In each stator slot of a 220 V motor lie the sides of two finished coils, with a lane 2.7 mm wide between them; this part must shut the slot toward the rotor and keep the two coils apart. Measured along the slot's centreline from the motor's axis, the insulating liner's inner lips end at 27.65 mm, on both sides of a 3 mm mouth, the liner is 7 mm wide there, the first turns start at 28.5 and the liner's back is at 41.85. The liner is 93 mm long, the winding reaches about 110 °C and is then set in resin, and 240,000 pieces are needed a year.

One constant section does both jobs: a tee of polyester, drawn as profile and cut to 93 mm, the liner's own length, so the coils stay apart right to its ends.

The head is 6.6 mm wide. It laps the liner's lips by 1.8 mm on each side of the mouth, so the slot stays shut even if the wedge shifts sideways. At 0.5 mm thick it ends at 28.15 mm, just short of the first turns.

The web is also 0.5 mm thick and runs down the middle of the lane to 41.65 mm, 0.2 mm short of the liner's back. With about 1.1 mm free on each side it slides in from the end without scraping enamel. The resin then fixes it, so it needs no catch.

CAD program (OpenSCAD, mm):

```openscad
// Slot wedge. A tee, pushed in after winding: its head laps the liner's lips and shuts the slot, its web parts the two coils.

$fn = 96;

STACK_L = 88;
SLOT_IN = 27.4;
LINER_T = 0.25;
CUFF = 2.5;  // the liner stands out of both ends of the stack and laps the insulators: 2.75 of creepage to the iron
LINER_L = STACK_L + 2 * CUFF;
WEDGE_T = 0.5;
WEDGE_W = 6.6;
WEDGE_DEPTH = 14;

module wedge() {
    translate([SLOT_IN + LINER_T, 0, 0])
        linear_extrude(LINER_L) {
            translate([0, -WEDGE_W / 2]) square([WEDGE_T, WEDGE_W]);
            translate([0, -WEDGE_T / 2]) square([WEDGE_DEPTH, WEDGE_T]);
        }
}

wedge();
```
